- Bar for turning the head of an engine stand by hand.
- It slides through a 21 mm cross hole in the tail of a 59 mm shaft. The hole's centre is 12.8 mm behind a fixed sleeve, which the bar must not rub.
- Turning takes 50 N·m with a 200 kg engine, where the hand may push with 250 N at most, and about 112 N·m with 450 kg.
- A user may also try to steady an unbalanced engine with it: 220 N·m.
- It must reach far out on one side when needed, stop there by itself, and come out without tools.
- Left in place, it also keeps the shaft from sliding forward.
- Garage use, 4,000 a year.

50 N·m at 250 N needs a hand at least 200 mm out. I go further for the heavy engines: the bar is 380 mm long and, pushed to one side, reaches 338 mm from the shaft's axis. With the hand at 280 mm, just inside the clip at that end, a 200 kg engine takes about 180 N.

What limits the section is somebody holding 220 N·m at the very end. At the shaft's edge that is 201 N·m, and 20 × 4 round tube with 684 mm³ sees 294 MPa, under the 355 of S355. At 20 mm it slides freely in the hole and passes the sleeve by 2.8 mm.

A 4.5 mm cross hole, 10 mm from each end, takes a 4 mm spring clip, two clips to a bar. At full reach to either side a clip meets the shaft. With a clip at one end only, the bar can slide out if that end hangs down. While an engine is being turned, nothing then keeps the shaft from sliding forward with it. Either clip pulls out by hand to free the bar, and goes back in before an engine is turned. Both ends get a 1 mm chamfer.

CAD program (FreeCAD, mm):

```python
"""Handle."""

import FreeCAD as App
import Part
from FreeCAD import Vector

EDGE = 0.5
HANDLE_D = 20
HANDLE_WALL = 4
HANDLE_L, CLIP_AT = 380, 10  # a clip so far from each end stops it at its longest lever
R_CLIP_HOLE = 4.5

start = Vector(-HANDLE_L / 2, 0, 0)
along = Vector(1, 0, 0)
rod = Part.makeCylinder(HANDLE_D / 2, HANDLE_L, start, along)
rims = [e for e in rod.Edges if isinstance(e.Curve, Part.Circle)]
rod = rod.makeChamfer(2 * EDGE, rims)
bore = Part.makeCylinder(HANDLE_D / 2 - HANDLE_WALL, HANDLE_L, start, along)
tube = rod.cut(bore)

clip_holes = [
    Part.makeCylinder(R_CLIP_HOLE / 2, 2 * HANDLE_D, Vector(x, -HANDLE_D, 0), Vector(0, 1, 0))
    for x in (CLIP_AT - HANDLE_L / 2, HANDLE_L / 2 - CLIP_AT)
]

result = tube.cut(clip_holes)
Part.show(result)
```
